This is the middle of a delta robot's upper arm, which swings up to 467°/s and should be as light as its load allows. Along the arm from the shoulder axis, a hub with a 48 mm square nose offers a socket from 48 mm to 90 mm, and the elbow piece begins at 285 mm with a 30 mm long spigot that points back into the part; socket and spigot are made to the part's diameters, and the elbow's own axis lies at 375 mm. The drive's peak of 200 N m bends the arm in its plane of swing while the rods may pull up to 530 N sideways at the elbow, in damp air, and 36 a year are needed.

The load can come from any side, so a round tube suits it. I take drawn 6061-T6, 40 x 2.5 mm, sawn to 285 - 48 = 237 mm and anodised against the damp.

The weakest place is the hub's mouth, 285 mm from the elbow axis. There the drive gives 200 x 285/375 = 152 N m and the side pull 530 N x 0.285 m = 151 N m, together 214 N m. With a section modulus of 2,600 mm³ that is 82 MPa, about a third of the yield strength. A solid bar of equal strength would be 30 mm thick and weigh 2.4 times as much.

A 40 mm tube leaves 4 mm of wall on each side of the hub's 48 mm nose. The ends stay plain: 42 mm in the socket and 30 mm on the spigot give long bonds, so the tube needs no holes where it is loaded most.

The part in OpenSCAD (millimetres):

```openscad
// Arm tube. z runs along the arm toward the elbow; z = 0 is the end in the hub, 48 mm from the shoulder axis.

$fn = 96;

UPPER_ARM = 375;
HUB_SOCKET = 48;
ARM_TUBE_D = 40;
ARM_TUBE_WALL = 2.5;
ELBOW_L = 90;
eps = 0.01;

outside = ARM_TUBE_D;
bore = ARM_TUBE_D - 2 * ARM_TUBE_WALL;
width = UPPER_ARM - ELBOW_L - HUB_SOCKET;

module disc(d, z0, z1) {
    translate([0, 0, z0])
        cylinder(d = d, h = z1 - z0);
}

difference() {
    disc(outside, 0, width);
    disc(bore, -eps, width + eps);
}
```
